One piece has to do two jobs on our vehicle's deck: hold a hatch shut and locate a payload module's foot. Eight per vehicle, eighty a year.

Zero is the deck frame's top face, on the stud's axis. Below it is a steel M10 insert, 14 mm across and flush with that face, in a 15 mm frame; nothing may stick out underneath. The hatch is 3 mm sheet from 4 to 7 mm up, with a 14 mm hole. On it lies a rubber washer, 12.5 x 20 x 1.5 mm, to be squeezed to 1.2 and no further. The module's foot has a 10 mm locating bore and is held by an M6 screw from above.

Reckon with 370 N down and 300 N sideways per stud. Outdoors all year, often undone with a spanner.

The hatch's seals must be squeezed by a set amount, however hard someone tightens. So a 12.8 mm shoulder, 8.2 mm long, seats on the steel insert, level with the frame's top, and the collar above it stops with the rubber at 1.2 mm. Payload weight goes down the shoulder too, not into the hatch.

Above the 20 mm collar, with 17 mm flats for a spanner, a 9.8 mm pin 12 mm high enters the foot. Its M6 thread is 12 mm deep. A 10 mm pin would be exactly as wide as the foot's bore and have no play to go in; this one has 0.2 mm.

Below, 12 mm of M10 thread ends level with the frame's underside. A 7.6 mm neck lets the shoulder seat fully. It is the weakest section: 300 N at the middle of the pin, 19.7 mm above the neck's lower end, would give 137 MPa even if the clamped shoulder did not help.

The shoulder guards the seals from a hard pull, but not the neck. 10 N m clamps with about 5 kN, and pull and twist together put 155 MPa on the neck. At about 15 N m, only 75 N on a 200 mm spanner, it reaches 303's yield of some 240 MPa. So the stud is tightened to 10 N m with a torque wrench, and the vehicle's manual must say so. The shoulder then stays shut: the side load tips it with 5 N m and it would take 13 N m to open it, so the 137 MPa does not come on top. The foot's M6 screw gets 2 N m, about a quarter of what would loosen the stud.

It is turned from 303 stainless, which machines freely and needs no coating that a spanner would chip.

The model, in CadQuery:

```python
"""Deck stud. z = 0 is the collar's underside, 8.2 mm above the deck frame's top face. Its shoulder seats on the steel insert in the deck frame and its collar holds a hatch down. A payload module stands on the collars with feet 25 or more high, clear of hinges and handles.
The 9.8 mm pin locates each foot by its 10 mm bore and takes an M6 screw from above, tightened to 2 N m, about a quarter of the torque that would loosen the stud."""

import cadquery as cq

FRAME_Z = 472.5
FRAME_T = 15
FRAME_TOP = FRAME_Z + FRAME_T
DECK_Z = 494.5
STUD_H = 14.5
STUD_SHOULDER = 13
STUD_LIFT = 1.2
STUD_THREAD = 12
STUD_PIN = 9.8  # 0.2 of play in the foot's 10 mm bore
COARSE = {3: 0.5, 4: 0.7, 5: 0.8, 6: 1, 8: 1.25, 10: 1.5, 12: 1.75, 16: 2, 20: 2.5}


def tapped(body, thread, depth):
    """Blind threads, drilled two pitches deeper."""
    drill = round(thread - COARSE[thread] + 0.01, 1)
    body = body.faces(">Z").workplane().hole(thread, depth)
    return body.faces(">Z").workplane().hole(drill, depth + 2 * COARSE[thread])


STUD_Z = DECK_Z + STUD_LIFT
STUD_SEAT, STUD_TIP, STUD_NECK, STUD_COLLAR, STUD_FLATS = FRAME_TOP - STUD_Z, FRAME_Z - STUD_Z, 7.6, (20, 2.5), 17

collar, shoulder = STUD_COLLAR[0] / 2, STUD_SHOULDER / 2 - 0.1
stud = (
    cq.Workplane("XZ")
    .polyline([
        (0, STUD_TIP), (5, STUD_TIP), (5, STUD_SEAT - 3), (STUD_NECK / 2, STUD_SEAT - 3),
        (STUD_NECK / 2, STUD_SEAT), (shoulder, STUD_SEAT), (shoulder, 0),
        (collar, 0), (collar, STUD_COLLAR[1]), (STUD_PIN / 2, STUD_COLLAR[1]),
        (STUD_PIN / 2, STUD_H), (0, STUD_H),
    ])
    .close()
    .revolve(360, (0, 0, 0), (0, 1, 0))
    .faces("<Z").edges().chamfer(1)
    .faces(">Z").edges().chamfer(0.8)
)
flats = (
    cq.Workplane("XY")
    .pushPoints([(k * (STUD_FLATS / 2 + 2), 0) for k in (1, -1)])
    .rect(4, 2 * collar)
    .extrude(STUD_COLLAR[1])
)
stud = tapped(stud.cut(flats), 6, STUD_THREAD)

result = stud
```
